Solvent fumes from a spin coater's bowl, about 50 l/min, leave through the rear of the cabinet. Design the piece that joins the inner hose to the lab's extraction line. We build 200 a year.

Take the hole's centre on the plate's outer face as datum, seen from behind.
- The plate is of painted steel, earthed, 1.21 mm thick with a 24 mm hole. Two M3 screws come through it from outside at (−9.5, 12) and (9.5, −12).
- The lab's line ends in a G3/8 male thread and is screwed in from outside.
- Inside, a hose of 16 mm bore arrives square to the plate, with a spring clip 12 mm wide.
- Behind the plate, the next socket's flange begins 18.5 mm above the centre.

It meets vapour of PGMEA, acetone and isopropanol, and the pull of a hand tightening the line. Nothing may stand out past the plate.

Polypropylene stands up to these vapours, and the static-dissipative grade does not gather charge in a stream of solvent fumes, as long as it is earthed. Paint would part it from the earthed plate, so the plate's inner face must be left bare under the flange. At 200 a year I turn it from bar. The lathe leaves a round flange, which the mill cuts to 26 × 31 mm and taps.

The flange lies behind the plate and is 8 mm thick, so the M3 threads run right through it in plastic. A 23.6 mm body fills the 24 mm hole and ends flush outside. Its G3/8 thread is 10 mm deep.

Inward, a 16 mm spigot takes the hose. It is 20 mm long: a 17 mm barb near the tip, and behind it a plain length for the 12 mm clip. An 11 mm bore runs through and leaves a 2.5 mm wall in the spigot. At 50 l/min the air moves at 0.00083 / 0.000095 = 9 m/s.

The model, in build123d:

```python
"""Exhaust port."""

from build123d import *

PITCH = {3: 0.5, 4: 0.7, 5: 0.8, 6: 1, 8: 1.25}
G38 = (16.66, 1.337)
D_HOLE, D_FLANGE, D_SCREWS = 24, (26, 31, 3.5), [(-9.5, 12), (9.5, -12)]  # D-size panel cut-out
SHEET = 1.21
SPIGOT_D = 16
SPIGOT_L = 20
EXHAUST_BORE = 11
BARB_D = 17
BARB_L = 5
EXHAUST_BODY, EXHAUST_FLANGE_T, EXHAUST_THREAD_L, EXHAUST_SOCKET_L = 15, 8, 10, 13.5
BELOW = (Align.CENTER, Align.CENTER, Align.MAX)


def outline(*corners, plane=Plane.XY):
    """A polygon; a third number rounds that corner."""
    with BuildSketch(plane) as sketch:
        turn = sum(a[0] * b[1] - a[1] * b[0] for a, b in zip(corners, corners[1:] + corners[:1]))
        Polygon(*[c[:2] for c in (corners if turn > 0 else corners[::-1])], align=None)
        for corner in corners:
            if len(corner) == 3:
                fillet(sketch.vertices().sort_by_distance((*corner[:2], 0))[0], corner[2])
    return sketch.sketch


def profile(*corners):
    """Half the section of a turned piece, as radius and height."""
    return outline(*corners, plane=Plane.XZ)


def spots(points, z=0, turn=Location()):
    return [Pos(x, y, z) * turn for x, y in points]


def bore(places, d, depth):
    """Flat-bottomed holes."""
    with Locations(*places):
        Cylinder(d / 2, depth, align=BELOW, mode=Mode.SUBTRACT)


def core_size(d, pitch=None):
    return round(d - (pitch or PITCH[d]), 1)


def barbed_spigot(root):
    """The corners of a hose spigot that hangs from that height, from its tip on."""
    spigot, barb, tip = SPIGOT_D / 2, BARB_D / 2, root - SPIGOT_L
    return [(0, tip), (spigot - 0.5, tip), (barb, tip + BARB_L - 1), (barb, tip + BARB_L), (spigot, tip + BARB_L), (spigot, root)]


body, neck = D_HOLE / 2 - 0.2, -SHEET - EXHAUST_BODY
end = neck - SPIGOT_L
with BuildPart() as port:
    revolve(profile(*barbed_spigot(neck), (body, neck), (body, 0), (0, 0)), Axis.Z)
    with BuildSketch(Plane.XY.offset(-SHEET)):
        RectangleRounded(*D_FLANGE)
    extrude(amount=-EXHAUST_FLANGE_T)
    bore(spots(D_SCREWS, -SHEET), 3, EXHAUST_FLANGE_T)  # M3 through
    bore([Pos()], G38[0], EXHAUST_THREAD_L)  # G3/8 for the lab's extraction line
    bore([Pos()], core_size(*G38), EXHAUST_SOCKET_L)
    bore([Pos()], EXHAUST_BORE, -end)

result = port.part
```
